Welding voltage, up to 36 V, must not pass from a torch's shock sensor into the robot that carries it. This part separates the two where they are clamped together. Heights are taken from the tool flange's face. The robot's side is a flat aluminium post, 30 mm wide, reaching from 14 to 85 mm. The sensor's pad is 30 mm wide too, from 36 to 84 mm. Two screws in insulating stems of 8.8 mm pass on the centre line at 48 and 72 mm. Two 5 mm ceramic dowels pass at 41 and 79 mm, 9 mm to either side of it. Conductive spatter and dust settle here, and the joint must stay tight when warm. 1,500 are needed annually.

The joint is clamped, so the insulator has to be stiff as well as insulating. A soft plastic would creep and let the screws loosen. Phenolic laminate holds its thickness when warm. The part is a flat rectangle, so it is sawn from 3 mm strip and drilled in a jig.

Dust could bridge a sheet that ends flush with the metal. The sheet is therefore 36 × 55 mm, which puts it 3 mm beyond the post at the sides and top, and 3 mm below the sensor's pad. The shortest way over the open surface is at the bottom, where the post carries on: 3 mm of rim and 3 mm of thickness, 6 mm in all. At the sides it is 9 mm.

The stems pass through 9 mm holes. The dowel holes are 5.1 mm, so the dowels locate the sensor directly in the post and the sheet isn't loaded sideways.

The part in FreeCAD (millimetres):

```python
"""Torch insulator, laid flat: y is the height from the tool flange's face, x runs across from the centre line, and z = 0 lies on the post."""

import FreeCAD as App
import Part
from FreeCAD import Vector

POST_HALF = 15
POST_TO = 85
PAD_THICK = 3
CUP_STEM = 9
PAD_RIM = 3
SENSOR_BOLTS = [(0, 48), (0, 72)]
SENSOR_DOWELS = [(-9, 41), (9, 79)]
DOWEL_D = 5
SENSOR_PAD = (36, 84)
TORCH_PAD = (-POST_HALF - PAD_RIM, POST_HALF + PAD_RIM, SENSOR_PAD[0] - PAD_RIM, POST_TO + PAD_RIM)
TORCH_PAD_CUTS = [("stem holes", SENSOR_BOLTS, CUP_STEM), ("dowel holes", SENSOR_DOWELS, DOWEL_D + 0.1)]

x0, x1, y0, y1 = TORCH_PAD
blank = Part.makeBox(x1 - x0, y1 - y0, PAD_THICK, Vector(x0, y0, 0))
holes = [Part.makeCylinder(d / 2, PAD_THICK + 2, Vector(x, y, -1))
         for name, spots, d in TORCH_PAD_CUTS for x, y in spots]

result = blank.cut(holes)
Part.show(result)
```
